A quadcopter's battery is dropped in from above by a gloved hand and must land squarely on its plug. Design the piece that guides and seats it, 150 a year.

The pack is 94 × 174 × 82 mm, 2.9 kg, with 3 mm edge radii. The bay is 106 mm wide between side plates and 184 mm long between bulkheads. Datum: bay centre on the deck's top face, y aft. The pack's underside sits at z = 4.

The plug's socket has a 42 × 16 mm flange, 3 mm thick, at y = 8; its body rises to z = 12 and its contacts float 1 mm. Two 20 mm straps come up through the deck beside the pack at y = -64 and 43. M4 heads, 7.6 mm wide and 2.2 high, stand at x = ±24 and ±34, y = -21. M3 heads, 5.7 wide and 1.65 high, stand at x = ±49, y = 1, 21, 60 and 80. A power board lies below an opening in the deck's front half. A hard landing gives 3 g.

The pack must be centred before its plug meets the socket. The lower walls therefore fit it with 0.4 mm of play a side, less than the 1 mm by which the contacts float. They are upright from the 4 mm floor to z = 15. Above that the tray flares out to 105.4 × 183.4 mm, almost the whole bay, and its thin rim meets the pack's 3 mm edge radius, so the pack slides in from wherever it is let down.

The upright walls end 3 mm above the socket's top, because the pack's edge radius takes up that height. If they ended level with it, at z = 12, the radius would still be in the flare when the pack's underside got there, with 1.2 mm of play a side. With the tray's own 0.3 mm round the socket's flange that would make 1.5 mm, more than the contacts float. With walls upright to z = 15 the pack is within 0.4 + 0.3 = 0.7 mm when plug and socket meet.

Sloping walls, pockets and slots in one light piece suit powder-printed PA12. At 150 a year a mould isn't worth buying.

The floor is cut round the socket's flange, with 0.3 mm of play, so the socket itself locates the tray. Holes and pockets clear the screw heads. Slots 22 mm wide pass the straps. The front well keeps a 1.2 mm skin as a roof over the power board; the rear one is open. In a 3 g landing the pack presses with 2.9 × 9.81 × 3 = 85 N on a floor that the deck backs.

The part in FreeCAD (millimetres):

```python
"""Battery tray. Its rim flares out to the side plates and the bulkheads, so that the pack finds its seat from anywhere in the bay.

The origin lies on the deck's top face, 12 mm ahead of the bay's centre: y here is the brief's y + 12.
"""

import FreeCAD as App
import Part
from FreeCAD import Vector

SIDES = (1, -1)
INNER = 53  # half the width between the side plates
BAR = 8
BLOCK_X = INNER - BAR / 2
RAIL_Y = (23, 82)
RAIL_DECK_SCREW = 10
BULKHEAD_T = 6
BULKHEAD_Y = (-83, 107)
WALL, PLAY = 2, 0.3
LEG_Y = -9
LEG_SCREW_X = (24, 34)
BATTERY, BATTERY_Y, TRAY_FLOOR = (94, 174, 82), 12, 4
TRAY_PLAY = 0.4
TRAY_SEAT = 15  # top of the upright walls: the socket's top and the pack's 3 mm edge radius
TRAY_H = 26
BELT_Y = (-52, 55)
BELT_W = 20
PLUG_BODY = (24, 16)
PLUG_Y = 20
PLUG_SCREW_X = 17


def grid(pitch, y=0):
    return [(i * pitch[0] / 2, y + j * pitch[1] / 2) for i in SIDES for j in SIDES]


def both(half):
    """An outline from its port half."""
    return half + [(-x, y) for x, y in reversed(half)]


LEG_HOLES = [(s * x, LEG_Y) for s in SIDES for x in LEG_SCREW_X]
RAIL_DECK_HOLES = [hole for y in RAIL_Y for hole in grid((2 * BLOCK_X, 2 * RAIL_DECK_SCREW), y)]


def slab(centres, size, z, r=0):
    """Boxes from z[0] to z[1], with upright edges rounded to r."""
    boxes = []
    for x, y in centres:
        box = Part.makeBox(size[0], size[1], z[1] - z[0], Vector(x - size[0] / 2, y - size[1] / 2, z[0]))
        if r:
            box = box.makeFillet(r, [e for e in box.Edges if abs(e.Vertexes[0].Z - e.Vertexes[1].Z) > 0.1])
        boxes.append(box)
    return boxes


def discs(centres, d, z):
    """Cylinders from z[0] to z[1]."""
    return [Part.makeCylinder(d / 2, z[1] - z[0], Vector(x, y, z[0])) for x, y in centres]


def ruled(sections):
    """A ruled loft through polygons."""
    return Part.makeLoft(sections, True, True)


def octagon(w, h, c):
    return both([(w / 2 - c, -h / 2), (w / 2, c - h / 2), (w / 2, h / 2 - c), (w / 2 - c, h / 2)])


seat = [size + 2 * TRAY_PLAY for size in BATTERY[:2]]
rim = (2 * (INNER - PLAY), BULKHEAD_Y[1] - BULKHEAD_Y[0] - BULKHEAD_T - 2 * PLAY)


def level(z, size, grown, corner):
    points = [Vector(x, BATTERY_Y + y, z) for x, y in octagon(size[0] + 2 * grown, size[1] + 2 * grown, corner)]
    return Part.makePolygon(points + points[:1])


tray = ruled([level(0, seat, WALL, 2), level(TRAY_SEAT, seat, WALL, 2), level(TRAY_H - 4, rim, 0, 2), level(TRAY_H, rim, 0, 2)])
tray = tray.cut(ruled([level(TRAY_FLOOR, seat, 0, 1), level(TRAY_SEAT, seat, 0, 1), level(TRAY_H, rim, -0.9, 1.5)]))

cuts = slab([(0, -46)], (74, 46), (1.2, TRAY_FLOOR), 6)  # the front well is a roof over the power board
cuts += slab([(0, 66)], (74, 46), (0, TRAY_FLOOR), 6)
cuts += slab([(0, PLUG_Y)], (2 * PLUG_SCREW_X + 8 + 2 * PLAY, PLUG_BODY[1] + 2 * PLAY), (0, TRAY_FLOOR), 2)  # the socket's flange locates it
cuts += discs(LEG_HOLES, 9, (0, TRAY_FLOOR))
cuts += discs(RAIL_DECK_HOLES, 7.5, (0, 2.4))
cuts += slab([(s * (BATTERY[0] / 2 + 4), y) for s in SIDES for y in BELT_Y], (8, BELT_W + 2), (0, TRAY_H))

result = tray.cut(cuts).removeSplitter()
Part.show(result)
```
